Two landing legs of a spraying drone stand with their axes 444 mm apart at this height, and this part ties them so that they don't spread when it lands. A split clamp on each leg has a 22 mm bore that begins 23.4 mm from the leg's axis and runs inboard to 56 mm, with a 4.2 mm screw crossing it 42 mm from that axis. In a hard landing each foot pushes up with 702 N, 90 mm outboard of its leg's socket and with this tie 387 mm below the socket; it works close to the ground among mud and pesticide, and we fit 100 a year.

The spreading force is small: 702 x 90 / 387 = 163 N of tension. Strength doesn't decide the section, so weight does. A 22 mm aluminium tube with a 1.5 mm wall weighs 0.10 kg, where a solid bar would weigh 0.41 kg. Even through the screw holes the tension is only about 2 MPa.

It is sawn from stock tube to 396 mm, which leaves about 0.7 mm to the bottom of each clamp's bore, so the saw cut needn't be exact.

A 4.5 mm hole passes through both walls 18 mm from each end. The clamp's own screw goes through it, which sets the legs' distance and keeps the tube from pulling out if the grip slackens. Both holes are drilled in one jig to keep them in line, and the tube is anodised.

The part in FreeCAD (millimetres):

```python
"""Front cross tube. The origin is midway between the two legs; x runs along the tube, z along the clamps' screws."""

import math
import FreeCAD as App
import Part
from FreeCAD import Vector

FOOT_D = 44
ARCH_Z, ARCH_SPLAY = 142, 6.5
ARCH_FRONT = (216, -135, ARCH_Z)
ARCH_REAR = (199, 150, ARCH_Z)
HEEL_Y = (-262, 258)
CROSS_Z = (105, 110)
CROSS_D = 22
CROSS_WALL = 1.5
CROSS_SHORT = 24
TEE_SCREWS = (19.5, 42)
CLEAR = {3: 3.4, 4: 4.5, 5: 5.5, 6: 6.6}
UP = Vector(0, 0, 1)


def bore(shape, at, way, d, depth):
    return shape.cut(Part.makeCylinder(d / 2, depth, at, way))


def heel(arch, y):
    run = math.hypot(y - arch[1], ARCH_Z - FOOT_D / 2)
    return arch[0] + run * math.tan(math.radians(ARCH_SPLAY)), y, FOOT_D / 2


HEELS = heel(ARCH_FRONT, HEEL_Y[0]), heel(ARCH_REAR, HEEL_Y[1])


def tee_at(k):
    """Where a cross tube's axis meets the leg's."""
    low, high = Vector(*HEELS[k]), Vector(*(ARCH_FRONT, ARCH_REAR)[k])
    return low + (high - low) * ((CROSS_Z[k] - low.z) / (high.z - low.z))


def cross_tube_half(k):
    return round(tee_at(k).x - CROSS_SHORT)


k = 0

half = cross_tube_half(k)
tube = Part.makeCylinder(CROSS_D / 2, 2 * half)
tube = tube.cut(Part.makeCylinder(CROSS_D / 2 - CROSS_WALL, 2 * half))
# Lay the tube along x
lay = App.Placement(Vector(-half, 0, 0), App.Rotation(Vector(1, 1, 1), 120))
tube = tube.transformed(lay.toMatrix())
for s in (1, -1):
    tube = bore(tube, Vector(s * (tee_at(k).x - TEE_SCREWS[1]), 0, -CROSS_D), UP, CLEAR[4], 2 * CROSS_D)

result = tube
Part.show(result)
```
